- Carries a robot's wheel on its driven axle. Yearly need: 480.
- Datum: the face that the wheel's disc lies on; minus is toward the robot.
- Wheel: steel disc 5 mm thick, centre hole 50.2 mm, six 9 mm holes on an 80 mm circle for M8 x 16 screws from outside. Midway between these holes, on a 107 mm circle, six M4 nuts 7 mm across flats stand 5 mm out of the disc toward the robot.
- Axle: 25 mm seat with a shoulder at -34 mm, and a key 8 x 7 x 25 mm centred at -17 mm that stands 3 mm out of the shaft. An M16 nut with a 40 mm washer clamps at +5 mm.
- A bearing housing, 64 mm across, ends at -40 mm.
- Loads: 64 N m either way when the brake holds; 560 N upward on the wheel; 450 N sideways at the tyre's 165 mm radius.
- Rain, mud and road salt. Wheels are changed on site.

Torque through the key decides the material. 64 N m at 12.5 mm is 5.1 kN. On 3 x 17 mm of key flank that makes 100 MPa, about a fifth of what 7075-T6 yields at, so the drive can reverse without hammering the keyway loose.

The hub is turned from bar. Bore, 50 mm pilot and wheel face are cut in one chucking, so the wheel runs true. The keyway is broached right through. Bare 7075 pits in road salt, and faster against a steel wheel, so the hub is anodised and sealed after machining, before the thread inserts go in.

The flange is 98 mm across and 12 mm thick. Its six holes take stainless wire thread inserts M8 x 12, and the M8 screws reach 11 mm into them. Bare aluminium thread of that length, 1.4 diameters, would hold, but steel screws and grit would wear it at each change of wheel. The holes' thread for the inserts is 9.6 mm across, which leaves 4 mm of metal outside each. The barrel is 44 mm across and leaves 6 mm over the keyway. It runs back to the axle's shoulder, so the nut clamps the full 39 mm length. A 3 mm bevel eases the corner between barrel and flange.

The part in FreeCAD (millimetres):

```python
"""Wheel hub. z runs along the axle, away from the robot; the face that the wheel's disc lies on is at z = 106."""

import math
import FreeCAD as App
import Part
from FreeCAD import Vector


def sin(degrees):
    return math.sin(math.radians(degrees))


def cos(degrees):
    return math.cos(math.radians(degrees))


WHEEL_PCD, WHEEL_SCREWS, WHEEL_PILOT = 80, 6, 50
BEARING_BORE = 25
HUB_BACK, HUB_FLANGE, HUB_FACE, HUB_FRONT = 72, 94, 106, 111
HUB_D = 44
HUB_FLANGE_D = 98
HUB_KEY = dict(at=89, long=25, wide=8, high=7, sunk=4)


def turned(*corners):
    """A solid of revolution about z, from the corners (radius, z) of its section."""
    points = [Vector(r, 0, z) for r, z in corners]
    section = Part.Face(Part.makePolygon(points + points[:1]))
    solid = section.revolve(Vector(0, 0, 0), Vector(0, 0, 1), 360)
    if solid.Volume < 0:
        solid.reverse()
    return solid


def ring(pcd, count, start=0):
    return [(pcd / 2 * cos(start + 360 * k / count), pcd / 2 * sin(start + 360 * k / count)) for k in range(count)]


def keyway(key, bore, low, high):
    """The room for a key in a hub."""
    return Part.makeBox(bore / 2 + key["high"] - key["sunk"] + 0.3, key["wide"], high - low, Vector(0, -key["wide"] / 2, low))


def hub_section():
    """Its outside and its bore, each from the wheel's side inward."""
    pilot, flange, barrel, bore = WHEEL_PILOT / 2, HUB_FLANGE_D / 2, HUB_D / 2, BEARING_BORE / 2
    outside = [(pilot - 1, HUB_FRONT), (pilot, HUB_FRONT - 1), (pilot, HUB_FACE), (flange - 0.5, HUB_FACE), (flange, HUB_FACE - 0.5), (flange, HUB_FLANGE + 0.5),
               (flange - 0.5, HUB_FLANGE), (barrel + 3, HUB_FLANGE), (barrel, HUB_FLANGE - 3), (barrel, HUB_BACK + 1), (barrel - 1, HUB_BACK)]
    return outside, [(bore, HUB_FRONT), (bore, HUB_BACK + 1), (bore + 1, HUB_BACK)]


HUB_SCREWS = ring(WHEEL_PCD, WHEEL_SCREWS)

outside, inside = hub_section()
hub = turned(*outside, *reversed(inside))
hub = hub.cut(keyway(HUB_KEY, BEARING_BORE, HUB_BACK, HUB_FRONT))
for x, y in HUB_SCREWS:
    hub = hub.cut(Part.makeCylinder(9.6 / 2, HUB_FACE - HUB_FLANGE, Vector(x, y, HUB_FLANGE)))  # tapped for wire thread inserts M8 x 12, and drawn at that thread's outside

result = hub
Part.show(result)
```
